- The lower flange of an excavator's knuckle boom, a welded box bent once.
- Datum: the foot pin, x forward and z up. The tip pin is at (1300, 1150).
- Two side plates, 85.5 mm apart inside, form the box. Their lower edges run 46 mm below the line of each pin, and join in a hollow curve of 150 mm radius about (578, 789).
- A round boss of 56.7 mm diameter sits on each pin axis, inside the box.
- Load: at full reach the flange carries about 40 kN along its length at the knee, many times a day.
- It must close the box against rain, and leave an edge for a weld along both sides.
- 20 a year.

The flange follows the side plates, but 4 mm inside their edges. That step gives a fillet weld a corner to lie in along both sides. The plate fills the 85.5 mm between the sides and runs from pin to pin, about 1.89 m. It clears the bosses by 1 mm, and a 4 mm fillet weld across each end, against the boss, closes that gap to the rain. A plate of 6.35 mm would leave a slot of 7 mm there, too wide to weld shut. The upper flange is that thin, and has such a slot above each boss: its designer is asked for 12.7 mm too, measured inward from the same outer face, and for the same weld across each end.

It is S355, 12.7 mm thick: 40 kN over 85.5 × 12.7 mm is 37 MPa. In the bend that force also presses across the plate, by 37 × 12.7 / 160 = 2.9 N/mm². Fillets of 4 mm are too slight to build the plate in, so it counts as hinged at both sides, and sees up to 2.9 × 85.5² / 8 × 6 / 12.7² = 99 MPa across its width. S355 yields at 355 MPa. A plate of 6.35 mm would see 408 MPa there, and yield. The thicker one weighs 16 kg, 8 kg more, but needs no middle web in the bend. A tighter bend would raise the stress in proportion, which is why the radius stays at 154 mm.

The upper flange needs the 12.7 mm for its strength as well. It carries about the same force, round a mean radius of 183 mm. At 6.35 mm thick that is 74 MPa along it, 74 × 6.35 / 183 = 2.6 N/mm² across it, and so about 350 MPa in its bend: no margin to yield, with no web to back it.

So large a curve is rolled, not folded. The blank is a plain laser-cut strip, turned through about 53° at the knee.

The model, in FreeCAD:

```python
"""Boom bottom."""

import math

import FreeCAD as App
import Part
from FreeCAD import Vector

T5 = 4.76
T13 = 12.7
BOOM_TIP = (1300, 1150)
BOOM_W = 95
BOOM_END_R = 46
BOOM_INSET = 4
KNEE_IN = (578, 789, 150)


def polar(r, angle, about=(0, 0)):
    return Vector(about[0] + r * math.cos(math.radians(angle)), 0, about[1] + r * math.sin(math.radians(angle)))


def heading(a, b):
    return math.degrees(math.atan2(b[1] - a[1], b[0] - a[0]))


def tangent(a, b):
    """The direction from both centres to where a belt leaves circle a (x, y, r) for circle b, anticlockwise."""
    return heading(a, b) - math.degrees(math.acos((a[2] - b[2]) / math.dist(a[:2], b[:2])))


# A negative radius puts the belt on the far side of the centre
r = KNEE_IN[2] + BOOM_INSET
end_r = BOOM_INSET - BOOM_END_R
foot, bend, tip = (0, 0, end_r), (*KNEE_IN[:2], r), (*BOOM_TIP, end_r)
first, second = tangent(tip, bend), tangent(bend, foot)
middle = (first + second) / 2

t = T13  # T6 (6.35) would yield across the bend, and leave a slot at the bosses

# Inner face of the bent sheet, from foot to tip
a1 = polar(end_r, second, foot)
a2 = polar(r, second, bend)
a3 = polar(r, first, bend)
a4 = polar(end_r, first, tip)

# Outer face
b1 = polar(end_r + t, second, foot)
b2 = polar(r + t, second, bend)
b3 = polar(r + t, first, bend)
b4 = polar(end_r + t, first, tip)

profile = Part.Wire([
    Part.LineSegment(a1, a2).toShape(),
    Part.Arc(a2, polar(r, middle, bend), a3).toShape(),
    Part.LineSegment(a3, a4).toShape(),
    Part.LineSegment(a4, b4).toShape(),
    Part.LineSegment(b4, b3).toShape(),
    Part.Arc(b3, polar(r + t, middle, bend), b2).toShape(),
    Part.LineSegment(b2, b1).toShape(),
    Part.LineSegment(b1, a1).toShape(),
])

width = BOOM_W - 2 * T5
bottom = Part.Face(profile).extrude(Vector(0, width, 0))
bottom.translate(Vector(0, -width / 2, 0))

result = bottom
Part.show(result)
```
